Design the floor of a robot's gripper, which ties its working parts to an upright rear plate. Datum: the rear plate's front face, x forward, deck top z = 0.

- Rear plate: four M4 screws come through at y = ±40 and ±58, z = −4. M5 heads stand 5 mm out of it within y = ±16.
- Gripper drive on top, x = 106 to 166, y = ±56: M4 threads at x = 114 and 144, y = ±44, screwed from below.
- Sensor on the front edge at x = 170: two M3 at y = ±6, z = −4. Its lead comes from above and returns underneath.
- Hood, inner sides y = ±66.5: M3 at x = 14 and 88, z = −4.
- Bottom cover: M3 at x = 22 and 92, y = ±46.

It carries 1.5 kg centred at x = 170, and must earth the drive through an M5 stud. Cleanroom use. Annual quantity 300.

The rear plate, hood and sensor screw into this plate's edges, and that sets its thickness. At 8 mm, an M4 thread in the edge has 2 mm of metal above and below. I use 6061 aluminium, laser-cut to 170 × 133 mm, with the faces and edges drilled and tapped in a jig.

The load's moment at the rear edge is 1.5 × 9.81 × 0.17 = 2.5 Nm. The screws there have a lever of only 4 mm, so together they pull 625 N, about 160 N each. That is light work for M4.

The hood's M3 holes at x = 14 limit the depth of these M4 holes. With 10 mm of thread, the outer two would reach 13.1 mm in at the drill's point, and run 0.3 mm into the M3 holes. I give all four 9 mm of thread and 11.1 mm of drilling. They then end 12.1 mm in, which leaves about 0.6 mm of metal between the holes. An M4 × 16 screw through the 8 mm rear plate needs 8 mm of that thread.

A notch 40 mm wide and 8 mm deep in the rear edge clears the M5 heads. A 14 mm hole behind the drive lets the sensor's lead pass to the underside. The deck is anodised, with the coating masked under the earth stud and the drive, because an anodised face would insulate them.

The model, in OpenSCAD:

```openscad
// Hand deck. The rear plate's front face is at x = 114 here, so x is 114 more than in the brief; the deck's top is z = 0.

$fn = 96;
eps = 0.01;

FLANGE_OUT = 80;
PITCH = [[3, 0.5], [4, 0.7]];
TAP_DRILL = [[3, 2.5], [4, 3.3]];
CLEAR = 4.5;  // M4
POINT = 0.3;  // length of a drill's point, in diameters

SHEET = 1.5;

ADAPTER_LENGTH = 26;
HAND_PLATE = 8;
HAND_HALF = 68;
HAND_END = 284;
HAND_BACK = FLANGE_OUT + ADAPTER_LENGTH;
HAND_INSIDE = HAND_HALF - SHEET;
DECK_FROM = HAND_BACK + HAND_PLATE;
DRIVE_AT = 250;
DRIVE_SCREWS = [for (x = [-22, 8], y = [-44, 44]) [x, y]];
SENSOR_SCREWS = [-6, 6];
SENSOR_HOLE = [196, 0];
BACK_SCREWS = [-58, 58, -40, 40];
HOOD_FIXINGS = [128, 202];
HAND_COVER_SCREWS = [for (x = [136, 206], y = [-46, 46]) [x, y]];
EARTH_STUD = [190, -35];

NOTCH_DEPTH = 8;
NOTCH_HALF = 20;
CORNER = 4;

// A thread of size d, over a tap hole that goes three pitches deeper.
// It opens at z = 0 and goes down.
module tapped(d, depth) {
    drill = lookup(d, TAP_DRILL);
    drilled = depth + 3 * lookup(d, PITCH);
    rotate_extrude()
        polygon([
            [0, -drilled - POINT * drill],
            [drill / 2, -drilled],
            [drill / 2, -depth],
            [d / 2, -depth],
            [d / 2, eps],
            [0, eps]
        ]);
}

// A hole right through the deck.
module through(d) {
    translate([0, 0, -HAND_PLATE - eps])
        cylinder(d = d, h = HAND_PLATE + 2 * eps);
}

// A rectangle from x = from to x = to, with its two corners at the far end rounded.
module round_ended(from, to, half) {
    hull() {
        translate([from, -half])
            square([to - CORNER - from, 2 * half]);
        for (y = [-1, 1])
            translate([to - CORNER, y * (half - CORNER)])
                circle(r = CORNER);
    }
}

module deck_outline() {
    difference() {
        round_ended(DECK_FROM, HAND_END, HAND_INSIDE);
        round_ended(DECK_FROM - eps, DECK_FROM + NOTCH_DEPTH, NOTCH_HALF);
        translate(SENSOR_HOLE)
            circle(d = 14);
    }
}

module deck_cuts() {
    // back screws: the outer two end just short of the hood's screws
    for (y = BACK_SCREWS)
        translate([DECK_FROM, y, -HAND_PLATE / 2])
            rotate([0, -90, 0])
                tapped(4, 9);

    // hood screws
    for (x = HOOD_FIXINGS, side = [-1, 1])
        translate([x, side * HAND_INSIDE, -HAND_PLATE / 2])
            rotate([-90 * side, 0, 0])
                tapped(3, 8);

    // drive screws
    translate([DRIVE_AT, 0, 0])
        for (p = DRIVE_SCREWS)
            translate(p)
                through(CLEAR);

    // sensor screws
    for (y = SENSOR_SCREWS)
        translate([HAND_END, y, -HAND_PLATE / 2])
            rotate([0, 90, 0])
                tapped(3, 8);

    // earth stud
    translate(EARTH_STUD)
        through(5);

    // cover screws
    for (p = HAND_COVER_SCREWS)
        translate(p)
            through(3);
}

module deck() {
    difference() {
        translate([0, 0, -HAND_PLATE])
            linear_extrude(height = HAND_PLATE)
                deck_outline();
        deck_cuts();
    }
}

deck();
```
